- Presses a linear bush up into a window in the underside of a printer's bed carriage, so that it neither lifts nor rattles.
- Datum: the bush's axis.
- Bush: 15 mm across, 24 mm long.
- Carriage: 3 mm plate, underside 6 mm above, M3 clearance holes 15 mm to each side at the bush's mid-length.
- A bought rubber U strip, 2 mm thick in its back, grips the clip's 3 mm edge and lies under the bush. Squeezed by 0.4 mm, it should press with about 60 N.
- The belt, pulling 26 N low down, tries to draw a bush out of its window with about 10 N. A stall at a stop gives 17 N, and 57 N sideways.
- The frame passes 17.5 mm below.
- The screws will be tightened by pupils, without a torque key. 900 a year.

The press must not depend on how hard a pupil turns the screws. The clip's two legs therefore seat on the carriage's underside, and the shape alone sets the squeeze.

It is a 3 mm S235 plate that stands across the bush, laser cut, tumbled and coated. The cradle has a radius of 9.5 mm, for the bush and the 2 mm rubber, but its centre is 0.4 mm above the bush's axis. With the legs down, the rubber is squeezed by just that much. The expected 60 N is six times the working lift; this and the hold at a stall are to be tested.

Each leg traps an M3 lock nut in a cross-shaped slot, and the screws come down through the carriage. The screws' places leave 2.55 mm between nut pocket and cradle. The plate is 42 mm wide, which leaves 3.05 mm outside the pocket.

Under the cradle 5.4 mm of steel remains. The clip ends 14.5 mm below the axis and clears the frame by 3 mm.

The model, in FreeCAD:

```python
"""Bush clip. About the bush's axis. Its screws draw its legs hard against the carriage; the pad in its cradle then presses the bush into the window with about 60 N."""

import math
import FreeCAD as App
import Part
from FreeCAD import Vector

T = 3  # plate thickness
M3_HOLE = 3.4
NUT_SEAT = 3  # from the edge to the face that the nut bears on
NUT_POCKET_W = 5.9
LOCK_NUT_POCKET = 4.4
SCREW_SLOT = 10  # room for the screw's tip
Y_ROD_Z = 49.5
BUSH_D = 15
BUSH_WINDOW_W = 9
CARRIAGE_Z = Y_ROD_Z + math.sqrt(BUSH_D**2 - BUSH_WINDOW_W**2) / 2  # it lies on the bushes by its windows' edges
CLIP_SCREW_X, CLIP_W, CLIP_BELOW = 15, 42, 14.5
CLIP_ABOVE = CARRIAGE_Z - Y_ROD_Z  # its legs seat on the carriage
PAD_T = 2
PAD_SQUEEZE = 0.4
CRADLE_R = BUSH_D / 2 + PAD_T
SIDES = (-1, 1)

CLIP_JOINTS = [Vector(s * CLIP_SCREW_X, CLIP_ABOVE, 0) for s in SIDES]


def upright_edges(shape, y):
    """The plate's upright edges at this y."""
    return [e for e in shape.Edges
            if abs(e.CenterOfMass.z - T / 2) < 1e-4 and abs(e.CenterOfMass.y - y) < 1e-4]


def nut_slot(pocket=LOCK_NUT_POCKET, seat=NUT_SEAT):
    """The cross-shaped slot for an M3 screw and its nut, 5.5 across flats."""
    screw = Part.makeBox(M3_HOLE, SCREW_SLOT, T, Vector(-M3_HOLE / 2, -SCREW_SLOT, 0))
    nut = Part.makeBox(NUT_POCKET_W, pocket, T, Vector(-NUT_POCKET_W / 2, -seat - pocket, 0))
    return screw.fuse(nut).removeSplitter()


def cradle():
    """The U-shaped room for the bush and its pad, open at the top."""
    left = Vector(-CRADLE_R, PAD_SQUEEZE, 0)
    right = Vector(CRADLE_R, PAD_SQUEEZE, 0)
    up = Vector(0, BUSH_D, 0)
    wire = Part.Wire([
        Part.Arc(left, Vector(0, PAD_SQUEEZE - CRADLE_R, 0), right).toShape(),
        Part.LineSegment(right, right + up).toShape(),
        Part.LineSegment(right + up, left + up).toShape(),
        Part.LineSegment(left + up, left).toShape(),
    ])
    return Part.Face(wire).extrude(Vector(0, 0, T))


clip = Part.makeBox(CLIP_W, CLIP_BELOW + CLIP_ABOVE, T, Vector(-CLIP_W / 2, -CLIP_BELOW, 0))
clip = clip.makeFillet(1.5, upright_edges(clip, -CLIP_BELOW))
clip = clip.makeFillet(1, upright_edges(clip, CLIP_ABOVE))
clip = clip.cut(cradle())
for joint in CLIP_JOINTS:
    clip = clip.cut(nut_slot().translated(joint))

result = clip.removeSplitter()
Part.show(result)
```
